The drive electronics of a ship-hull crawler sit in a milled aluminium box on its tail. The box needs a lid that keeps it dry to IP67 and comes off for service.

- The rim measures 158 mm (x) by 156 mm (y), with 14 mm corners, and is 13 mm wide, which leaves an opening of 132 x 130 mm.
- A 2.4 mm O-ring cord lies in a groove 1.9 mm deep, centred 9.5 mm in from the edge.
- From the rim's centre, M4 threads lie at x = ±74.5 with y = -64, 0 and 64, and at x = ±28 with y = ±73.5.
- A metre of water presses with 10 kPa.
- Wires arch to 3 mm below the rim, so nothing may reach down inside.
- Salt spray, and hoses dragging overhead.
- 200 a year.

The lid has to press a cord evenly and leave the space below it free, so it is a plain flat plate with no lip. Its outline follows the box, 158 x 156 mm with 14 mm corners, so no edge stands out to catch a hose.

It is laser-cut from 2.5 mm stainless 304 and powder-coated. Under 10 kPa it bends in by less than 0.05 mm at the middle, even if its edges are taken as free to tilt. The cord is squeezed by 0.5 mm, so the seal keeps its grip.

The ten holes are 4.5 mm, to let the M4 screws find their threads. They lie outside the cord, so the screws need no seals of their own. No two neighbours are more than 64 mm apart, which keeps the plate down on the rim between them. There is no bend, weld or machining.

The model, in CadQuery:

```python
"""Box lid."""

import cadquery as cq

CLEAR = {3: 3.4, 4: 4.5, 5: 5.5, 6: 6.6, 8: 9, 10: 11}
CHEEK_X = 79
BOX_L = 156
BOX_W = 2 * CHEEK_X
BOX_LID_T, LID_EDGE = 2.5, 4.5
LID_SCREWS = [(x * (BOX_W / 2 - LID_EDGE), y * (BOX_L / 2 - 14)) for x in (-1, 1) for y in (-1, 0, 1)] + [(x * 28, y * (BOX_L / 2 - LID_EDGE)) for x in (-1, 1) for y in (-1, 1)]

lid = (
    cq.Workplane("XY")
    .rect(BOX_W, BOX_L)
    .extrude(BOX_LID_T)
    .edges("|Z")
    .fillet(14)
    .cut(cq.Workplane("XY").pushPoints(LID_SCREWS).circle(CLEAR[4] / 2).extrude(BOX_LID_T))
)

result = lid
```
